Four a year, please: the middle shaft of a wheelchair's two-stage gearbox. It takes torque from a bronze worm wheel and passes it to a spur gear on the next shaft.

Positions run from the outer face of the first bearing. 6002 bearings (15 x 32 x 9) sit at 0 to 9 and 63 to 72, with their inner rings pressed on. The spur gear has 61 teeth, module 1.5, 20 degrees, at 58.5 mm centres, and its face lies from 11 to 27. The worm wheel has a 15 mm bore with a keyway for a 5 mm key, 2.3 deep, and fills 39 to 59; a loose spacer fills 59 to 63. Peak torque is 21 N m at the shaft, which reverses. It runs in grease.

The gear leaves 17 teeth for the pinion at these centres. Its root circle is 21.75 mm. A separate pinion on a 15 mm shaft would have about 1 mm of metal over its keyway, so I cut the teeth into the shaft itself.

The teeth are 18 mm wide, from 10 to 28, and overlap the gear by 1 mm at each end. On both sides the shaft is 20 mm, below the root circle, so the hob runs out freely. Those 20 mm lengths also make the shoulders for the first bearing at 9 and the worm wheel at 39.

From there to the end it is one 15 mm seat, ground 0.01 over size for the press fit. The keyseat is 5 wide, 16 long and 3 deep. Taking only the 12 mm left under it, 21 N m gives 62 MPa of shear.

It is 42CrMo4, turned, keyseated and hobbed; the pinion is hardened for wear.

CAD program (CadQuery, mm):

```python
"""Countershaft, along Z. The first bearing's outer face is at z = -45, so z is the brief's position less 45."""

import math
import cadquery as cq

SPUR_MODULE = 1.5
PINION_TEETH = 17
BACKLASH = 0.1
LID_Z = -36
WHEEL_FLOOR = 18
GEAR_Z = -34
GEAR_W = 16
WHEEL_W = 12
SEAT_FIT = 0.005
AXLE_D = 20
COUNTER_D = 15
KEYS = {"Gear key": (6, 28, AXLE_D, -19), "Hub key": (6, 32, AXLE_D, 70), "Wheel key": (5, 16, COUNTER_D, 4)}  # DIN 6885: width, length, shaft, place
KEY_DEPTH = {5: (3, 2.3), 6: (3.5, 2.8)}
BEARINGS = {"6000": (10, 26, 8), "6002": (15, 32, 9), "6003": (17, 35, 10), "6004": (20, 42, 12)}


def polar(r, a):
    return (r * math.cos(a), r * math.sin(a))


def involute(module, count, z):
    """The section of a gear with 20 degree teeth, one of them on +X."""
    pitch, pressure = module * count / 2, math.radians(20)
    base, tip, root = pitch * math.cos(pressure), pitch + module, pitch - 1.25 * module
    inv = lambda a: math.tan(a) - a
    flank = lambda r: (math.pi * module / 2 - BACKLASH) / 2 / pitch + inv(pressure) - inv(math.acos(min(1, base / r)))
    radii = [base + (tip - base) * k / 5 for k in range(6)]
    step = 2 * math.pi / count
    section = cq.Workplane("XY", origin=(0, 0, z)).moveTo(*polar(root, -flank(base)))
    for k in range(count):
        a = k * step
        section = (
            section.lineTo(*polar(base, a - flank(base)))
            .spline([polar(r, a - flank(r)) for r in radii[1:]], includeCurrent=True)
            .threePointArc(polar(tip, a), polar(tip, a + flank(tip)))
            .spline([polar(r, a + flank(r)) for r in radii[-2::-1]], includeCurrent=True)
            .lineTo(*polar(root, a + flank(base)))
            .threePointArc(polar(root, a + step / 2), polar(root, a + step - flank(base)))
        )
    return section.close()


def keyseat(name):
    width, length, shaft, z = KEYS[name]
    floor = cq.Plane(origin=(shaft / 2 - KEY_DEPTH[width][0], 0, z), xDir=(0, 0, 1), normal=(1, 0, 0))
    return cq.Workplane(floor).slot2D(length, width)


def countershaft_blank():
    r, w = COUNTER_D / 2 + SEAT_FIT, BEARINGS["6002"][2]
    return (
        cq.Workplane("XZ")
        .polyline([
            (0, LID_Z - w), (r, LID_Z - w), (r, LID_Z), (10, LID_Z),
            (10, -WHEEL_W / 2), (r, -WHEEL_W / 2), (r, WHEEL_FLOOR + w), (0, WHEEL_FLOOR + w),
        ])
        .close()
        .revolve(360, (0, 0), (0, 1))
        .faces("<Z or >Z")
        .edges()
        .chamfer(0.5)
    )


result = (
    countershaft_blank()
    .union(involute(SPUR_MODULE, PINION_TEETH, GEAR_Z - 1).extrude(GEAR_W + 2))
    .cut(keyseat("Wheel key").extrude(6))
)
```
